- Lets a polishing head tilt 1 degree each way about a point in the wafer's face. That point is the datum, z 0.
- Below: a dome of radius 60, with a 6 mm fillet at its foot, in a well 122 wide with its floor at z 44.5. Above: a cup of radius 80 in a hub with a bore of 58. Both are centred on the datum.
- A spindle nose of 39.96 enters from above to z 73; its shoulder is at z 108. A cross pin 8 x 50 at z 92 holds it.
- Two drive pins of 10, at radius 50.5, reach down to z 48.7. They lie in line with the cross pin.
- Cooling water at 2 bar crosses in two passages 10 each side of the axis, square to the cross pin. O-rings 10 x 2.5 seal it at the nose, and others in the dome's own glands seal it against the shell.
- Loads: presses with 363 N, lifts 373 N, side drag 258 N, torque 69 N m.
- 160 a year; no grease near the wafer.

Both bearing faces are spherical about one point, and grease is barred. I turn the shell from stainless 304 bar and coat it with PTFE, leaving the nose socket bare.

The hollow has a radius of 60.04 mm and the back 79.85 mm. This small play lets the head tilt without being pinched. The back is 82 mm wide. Its radius is 0.15 mm less than the cup's, so the lifted hub hangs on it by the edge of the 58 mm bore: on a ring 0.5 mm wide, about 91 mm², 373 N is 4 MPa, which PTFE still bears.

A 112 mm brim has two notches, 14 mm wide, for the 10 mm drive pins, so the pins push but do not block the tilt. The brim's underside is 2 mm above the well's floor; one degree uses 1 mm. It also brings the hollow's rim to the fillet at the dome's foot, so there is no room for more tilt.

The neck is 52 mm outside and 40 mm inside. The 50 mm cross pin, less its chamfers, bears on 4.2 mm of each 6 mm wall. The torque puts 69 / 0.044 = 1,570 N there, about 47 MPa, a quarter of what 304 yields at. Glands 1.9 mm deep squeeze the O-rings by a quarter.

The part in build123d (millimetres):

```python
"""Gimbal shell. It is coated with PTFE. Its hollow presses on the dome, its back lifts the hub, and two notches in its brim drive the hub's pins."""

import math
from build123d import *

EDGE = 0.5
GRIP = 0.02  # interference of the cross pin in its hole
WATER_X = 10
GALLERY_HOLE = 5
DOME_R = 60
CUP_R = 80
SHELL_PLAY = 0.04
SHELL_ROOM = 2
WELL_FLOOR = 44.5
CUP_PLAY = 0.15  # behind the shell, so that the hub's screws never pinch it
SHELL_D, BRIM_D, BRIM_TOP, NECK_D, NECK_TOP, NOSE_D, NOSE_H = 82, 112, 56.5, 52, 105, 40, 73
NOSE_PIN_D = 8
NOSE_PIN_H = 92
PIN_R = 50.5
SHELL_NOTCH = 14
PORT_SEAL_D = 10
PORT_CORD = 2.5
PORT_GLAND = 1.9


def circle_of(radius, count, start=0):
    return [(radius * math.cos(a), radius * math.sin(a)) for a in (math.radians(start + 360 * k / count) for k in range(count))]


def level(z):
    return Plane.XY.offset(z)


def circles(plane, points, d):
    with BuildSketch(plane) as sketch:
        with Locations(*points):
            Circle(d / 2)
    return sketch.sketch


def disc(plane, d, bore=0):
    with BuildSketch(plane) as sketch:
        Circle(d / 2)
        if bore:
            Circle(bore / 2, mode=Mode.SUBTRACT)
    return sketch.sketch


def window(plane, u0, u1, v0, v1, radius=0):
    with BuildSketch(plane) as sketch:
        with Locations(((u0 + u1) / 2, (v0 + v1) / 2)):
            Rectangle(u1 - u0, v1 - v0)
        if radius:
            fillet(sketch.vertices(), radius)
    return sketch.sketch


def slots(plane, points, length, width, angle=0):
    with BuildSketch(plane) as sketch:
        with Locations(*points):
            SlotOverall(length, width, rotation=angle)
    return sketch.sketch


def outline(plane, points):
    """A closed outline through (u, v) or (u, v, corner radius)."""
    corners = [p[:2] for p in points]
    clockwise = sum(a[0] * b[1] - a[1] * b[0] for a, b in zip(corners, corners[1:] + corners[:1])) < 0
    with BuildSketch(plane) as sketch:
        Polygon(*(corners[::-1] if clockwise else corners), align=None)
        for u, v, radius in (p for p in points if len(p) == 3):
            fillet(sketch.vertices().sort_by_distance((u, v, 0))[0], radius)
    return sketch.sketch


def half_section(z, outside, inside, zero=0, edge=EDGE):
    """A turned piece from z upward, with its square corners chamfered. Its steps outside and inside are (diameter, z at which it ends); a cone adds its last diameter."""
    def corners(lengths, size):
        starts = [z] + [length[1] for length in lengths]
        points = [(d / 2, at - zero) for start, (first, end, *last) in zip(starts, lengths) for d, at in ((first, start), ((last or [first])[0], end))]
        return [(Vector(point), size) for point in dict.fromkeys(points)]

    rim, points = corners(outside, edge) + corners(inside, min(edge, EDGE))[::-1], []
    for (a, _), (b, size), (c, _) in zip(rim[-1:] + rim, rim, rim[1:] + rim[:1]):
        square = abs((b - a).dot(c - b)) < 1e-6 and (b - a).cross(c - b).Z > 0 and b.X > 0
        chamfered = size and square and min((b - a).length, (c - b).length) > 2 * size
        points += [b + (a - b).normalized() * size, b + (c - b).normalized() * size] if chamfered else [b]
    return outline(Plane.XZ, [(point.X, point.Y) for point in points])


CUT = Mode.SUBTRACT
WATER_BORES = circle_of(WATER_X, 2)


def ball_slice(radius, d, low, high):
    """Half section of what a ball about the origin has inside this diameter, between two heights."""
    with BuildSketch(Plane.XZ) as sketch:
        add(window(Plane.XY, 0, d / 2, low, high))
        Circle(radius, mode=Mode.INTERSECT)
    return sketch.sketch


def shell_notches():
    return slots(Plane.XY, circle_of(PIN_R + SHELL_NOTCH / 2, 2, 90), 2 * SHELL_NOTCH, SHELL_NOTCH, 90)


under = WELL_FLOOR + SHELL_ROOM
with BuildPart() as shell:
    extrude(disc(level(under), BRIM_D), BRIM_TOP - under)
    revolve(ball_slice(CUP_R - CUP_PLAY, SHELL_D, BRIM_TOP, NECK_TOP), Axis.Z)
    revolve(half_section(BRIM_TOP, [(NECK_D, NECK_TOP)], [(0, NECK_TOP)]), Axis.Z)
    revolve(ball_slice(DOME_R + SHELL_PLAY, BRIM_D, WELL_FLOOR, NECK_TOP), Axis.Z, mode=CUT)
    extrude(disc(level(NOSE_H), NOSE_D), NECK_TOP - NOSE_H, mode=CUT)
    extrude(circles(level(NOSE_H), WATER_BORES, PORT_SEAL_D + 2 * PORT_CORD), -PORT_GLAND, mode=CUT)
    extrude(circles(Plane.XY, WATER_BORES, GALLERY_HOLE), NOSE_H, mode=CUT)
    extrude(circles(Plane.XZ, [(0, NOSE_PIN_H)], NOSE_PIN_D - GRIP), NECK_D, both=True, mode=CUT)
    extrude(shell_notches(), BRIM_TOP, mode=CUT)

result = shell.part
```
